Cover the upper run of the left track on a firefighting robot; 30 a year. Axes: x left from the middle, y rearward, z from the floor.

The track's outer face is at x = 514 and its top at z = 577. Nose panels end at x = 528, with an edge through y, z (-558, 619), (-658, 593), (-686, 549) and (-674, 428); hide that edge. Inboard stand the hood's wall at x = 411, back to y = 346, and a rear box at x = 333 from y = 470. A rear deck at z = 681 has M5 threads at x = 343 and y = 400, 535 and 726. Further forward, brackets can stand on the hull at z = 580, y = -450 and -150.

The sprocket's cover, 244 mm across, centred at y = 577, z = 421, must come off sideways with the fender in place. So must the lower strut screws, which reach up to z = 247.

It carries only its own weight and that of a light sheet housing welded on top. Expect flame, mud and hoses rubbing past.

Three flat faces do the job: an upright skirt, a bevel and a level ledge. They come from one sheet of 2 mm stainless 304, laser-cut and given two folds. The folds make a long, thin piece stiff enough to carry itself, and 30 a year rule out a press tool.

The skirt's outer face is at x = 530.2. Its inside then clears the nose panels' ends by 0.2 mm and hides them, and stands 14 mm off the track.

The lower edge follows what must be reached. In front it lies no lower than z = 290, 43 mm above the strut screws. From y = 94 it climbs to z = 586 at the tail, which passes the sprocket's cover with nearly 3 mm to spare.

The ledge's top is at z = 683, so the sheet rests on the rear deck, where three 5.5 mm holes meet the threads. It is cut back in two steps, 2 mm off the hood and 2 mm off the rear box.

These screws hold only the rear: 1086 mm of sheet reaches forward of the first one. Two brackets welded inside the skirt, at y = -450 and -150, stand on the hull and carry the front; an M5 screw, up through the hull's cover, holds each one down. Both are pieces of their own, folded from 5 mm sheet, and this program leaves them out.

Left as the laser cuts them, the edges and corners would be sharp, and could slit a passing hose or a hand. So all edges are broken by 0.5 mm on the flat blank, before it is folded. The two free corners at the tail, one on the skirt and one on the ledge, and the skirt's lowest corner, at y = -577, are rounded to 10 mm.

CAD program (CadQuery, mm):

```python
"""Left fender. All its edges are broken by 0.5 on the flat blank, before folding."""

import math
import cadquery as cq

BODY_SKIN = 2
HOOD_HALF = 411
CREASE_Z = 1021
ROOF_Z = 1200
HOOD_BACK = ((-41, ROOF_Z - 4), (202, CREASE_Z), (346, 683), (346, 584))
BODY_HALF, KNEE_Z, LEDGE_X, LEDGE_Z, TAIL_Y = 528, 619, 492, 683, 777
DECK_REAR = -558
DECK_CORNER = -658
DECK_FALL = 0.26
FASCIA_KNEE, FASCIA_FOOT = (-686, 549), (-674, 428)
SKIRT = ((-577, 290), (-30, 361), (94, 456), (TAIL_Y, 586))
SHOULDER_Z = 856
SHOULDER_TOP = (-405, 224)
FENDER_SCREW_X = 343
FENDER_SCREW_YS = (400, 535, 726)
FENDER_CORNER_R = 10
BOX_HALF = 333
CLEAR = {3: 3.4, 4: 4.5, 5: 5.5, 6: 6.6, 8: 9, 10: 11, 12: 13}


def along(line, z):
    """The y of a line of two (y, z) points at the height z."""
    (y0, z0), (y1, z1) = line
    return y0 + (y1 - y0) * (z - z0) / (z1 - z0)


def deck(x, y):
    """A point of the upper nose panel, which falls toward the front."""
    return x, y, KNEE_Z + (y - DECK_REAR) * DECK_FALL


DECK_EDGE = deck(BODY_HALF, DECK_CORNER)[1:]
SHOULDER_FRONT = ((DECK_REAR, KNEE_Z), (SHOULDER_TOP[0], SHOULDER_Z))
FENDER_X = BODY_HALF + BODY_SKIN + 0.2  # it covers the ends of the nose panels


def bend(x, z, start, end, front):
    """A bend about the line at x, z, between two angles from +x, with an inside radius of the sheet's thickness."""

    def at(r, angle):
        return x + r * math.cos(angle), z + r * math.sin(angle)

    inside, outside, middle = BODY_SKIN, 2 * BODY_SKIN, (start + end) / 2
    return (
        cq.Workplane("XZ", origin=(0, TAIL_Y, 0))
        .moveTo(*at(outside, start))
        .threePointArc(at(outside, middle), at(outside, end))
        .lineTo(*at(inside, end))
        .threePointArc(at(inside, middle), at(inside, start))
        .close()
        .extrude(TAIL_Y - front)
    )


def make_left_fender():
    x, t = FENDER_X, BODY_SKIN
    rear, front, inner = DECK_REAR + 2.5, along(SHOULDER_FRONT, LEDGE_Z) + 2.5, HOOD_HALF + 2

    # the bevel's lean from the vertical, its width, and how far the flats stand back from each fold
    lean = math.atan2(x - LEDGE_X, LEDGE_Z - KNEE_Z)
    width = math.hypot(x - LEDGE_X, LEDGE_Z - KNEE_Z)
    knee_back = 2 * t * math.tan(lean / 2)
    ledge_back = 2 * t * math.tan((math.pi / 2 - lean) / 2)

    # the free corners, which hoses and hands pass, are rounded
    knee = KNEE_Z - knee_back
    skirt = (
        cq.Workplane("YZ", origin=(x - t, 0, 0))
        .polyline([(along(((rear, KNEE_Z), DECK_EDGE), knee), knee), DECK_EDGE, FASCIA_KNEE, FASCIA_FOOT, *SKIRT, (TAIL_Y, knee)])
        .close()
        .extrude(t)
        .edges("|X").edges("<Z").fillet(FENDER_CORNER_R)
        .edges("|X").edges(">Y").edges("<Z").fillet(FENDER_CORNER_R)
    )

    # drawn up the slope from the knee, with the metal toward the inside
    slope = cq.Plane(
        origin=(x, 0, KNEE_Z),
        xDir=(-math.sin(lean), 0, math.cos(lean)),
        normal=(-math.cos(lean), 0, -math.sin(lean)),
    )
    bevel_front = ((rear, 0), (front, width))
    low, high = knee_back, width - ledge_back
    bevel = (
        cq.Workplane(slope)
        .polyline([(low, along(bevel_front, low)), (high, along(bevel_front, high)), (high, TAIL_Y), (low, TAIL_Y)])
        .close()
        .extrude(t)
    )

    outer, back = LEDGE_X - ledge_back, HOOD_BACK[-1][0] + 2
    ledge = (
        cq.Workplane("XY", origin=(0, 0, LEDGE_Z))
        .polyline([(outer, front), (outer, TAIL_Y), (BOX_HALF + 2, TAIL_Y), (BOX_HALF + 2, back), (inner, back), (inner, front)])
        .close()
        .extrude(-t)
        .edges("|Z").edges("<X").edges(">Y").fillet(FENDER_CORNER_R)
        .pushPoints([(FENDER_SCREW_X, y) for y in FENDER_SCREW_YS])
        .hole(CLEAR[5])
    )

    return (
        skirt
        .union(bend(x - 2 * t, knee, 0, lean, along(bevel_front, low)))
        .union(bevel)
        .union(bend(outer, LEDGE_Z - 2 * t, lean, math.pi / 2, front))
        .union(ledge)
    )


result = make_left_fender()
```
